- Holds one end of a carriage's drive belt from below, while a separate block presses on the belt's back.
- Belt: HTD 8M, 50 mm wide, 5.6 mm thick over its teeth. Heights count from its back; the underside between teeth is at −2.2 mm.
- Pressing block: it has a tongue beyond the belt's cut end, 20 mm long, underside at +13.2 mm. Two M6 screws, 34 mm apart, come down through it, 10 mm from this part's end.
- Two M5 tension screws, 14 mm apart at +7.2 mm, must pass freely lengthwise to the other belt end.
- Room: a groove 54 mm wide with its floor at −10.8 mm, and 75 mm along the belt.
- Load: 800 N of pretension plus 800 N of drive force.
- 200 a year, in a dry hall.

The belt's teeth carry the pull, so the jaw has matching grooves: six at 8 mm pitch, which puts 1,600/6 = 267 N on each. They are 5.5 mm wide with round bottoms for the HTD tooth, 3.6 mm deep, and their edges are rounded by 0.8 mm so they don't cut the belt.

Such grooves would be slow to mill. They run straight across, so the whole jaw is an extruded section in 6063-T6, sawn 52 mm wide. That leaves 1 mm on each side in the channel and 1 mm below. Under the grooves 4 mm of metal remains, and 1,600 N over 52 x 4 mm is 8 MPa before bending.

At the belt's cut end a 20 mm long root rises to meet the block's tongue. It has two M6 threads from above and two 5.5 mm holes for the tension screws.

The model, in CadQuery:

```python
"""Belt clamp."""

import math
import cadquery as cq

PITCH = {2: 0.4, 2.5: 0.45, 3: 0.5, 4: 0.7, 5: 0.8, 6: 1, 8: 1.25, 12: 1.75, 16: 2}
TAP_DRILL = {2: 1.6, 2.5: 2.05, 3: 2.5, 4: 3.3, 5: 4.2, 6: 5, 8: 6.8, 12: 10.2, 16: 14}
CLEAR = {2: 2.4, 2.5: 2.9, 3: 3.4, 4: 4.5, 5: 5.5, 6: 6.6, 8: 9, 16: 17}

# HTD 8M
BELT_PITCH = 8
BELT_BACK = 1.55
BELT_LAND = 0.69
BELT_TEETH = 32
BELT_GROOVE = 5.5
BELT_GROOVE_DEEP = 3.6
BELT_GROOVE_EDGE = 0.8
PULLEY_R = BELT_PITCH * BELT_TEETH / (2 * math.pi)
PULLEY_Z = 202.5

# belt clamps
GRIP_WIDE = 52
GRIP_LONG = 69
GRIP_ROOT = 20
GRIP_LOW = 235
GRIP_TOP = 258
GRIP_SCREW_X = 17
GRIP_PULL = (7, 252)

BELT_TOP = round(PULLEY_Z + PULLEY_R + BELT_BACK, 1)


def belt_clamp_jaw():
    """The toothed jaw under the belt. x runs along the belt from the jaw's root, y is the height above the floor; the belt's back, the brief's zero, lies at y = 244.8."""
    land = BELT_TOP - BELT_BACK - BELT_LAND
    jaw = (
        cq.Workplane("XY")
        .polyline([
            (0, GRIP_LOW), (GRIP_LONG, GRIP_LOW), (GRIP_LONG, land),
            (GRIP_ROOT, land), (GRIP_ROOT, GRIP_TOP), (0, GRIP_TOP),
        ])
        .close()
        .extrude(GRIP_WIDE / 2, both=True)
        .edges("|Z")
        .filter(lambda e: abs(e.Center().y - land) > 0.01)
        .fillet(1)
    )
    # for the round teeth of HTD 8M
    count = (GRIP_LONG - GRIP_ROOT) // BELT_PITCH
    grooves = (
        cq.Workplane("XY")
        .pushPoints([(GRIP_ROOT + (k + 0.5) * BELT_PITCH, land) for k in range(count)])
        .slot2D(2 * BELT_GROOVE_DEEP, BELT_GROOVE, 90)
        .extrude(GRIP_WIDE / 2, both=True)
    )
    return (
        jaw.cut(grooves)
        .edges("|Z")
        .filter(lambda e: abs(e.Center().y - land) < 0.01 and e.Center().x > GRIP_ROOT + 1)
        .fillet(BELT_GROOVE_EDGE)
    )


screw_face = cq.Workplane("ZX", origin=(GRIP_ROOT / 2, GRIP_TOP, 0))
pull_face = cq.Workplane("YZ", origin=(GRIP_ROOT, 0, 0))
screws = [(GRIP_SCREW_X, 0), (-GRIP_SCREW_X, 0)]
pulls = [(GRIP_PULL[1], GRIP_PULL[0]), (GRIP_PULL[1], -GRIP_PULL[0])]

clamp = (
    belt_clamp_jaw()
    .copyWorkplane(screw_face)
    .pushPoints(screws)
    .hole(6, 12)
    .copyWorkplane(screw_face)
    .pushPoints(screws)
    .hole(TAP_DRILL[6], 12 + 3 * PITCH[6])
    .copyWorkplane(pull_face)
    .pushPoints(pulls)
    .hole(CLEAR[5])
)

result = clamp
```
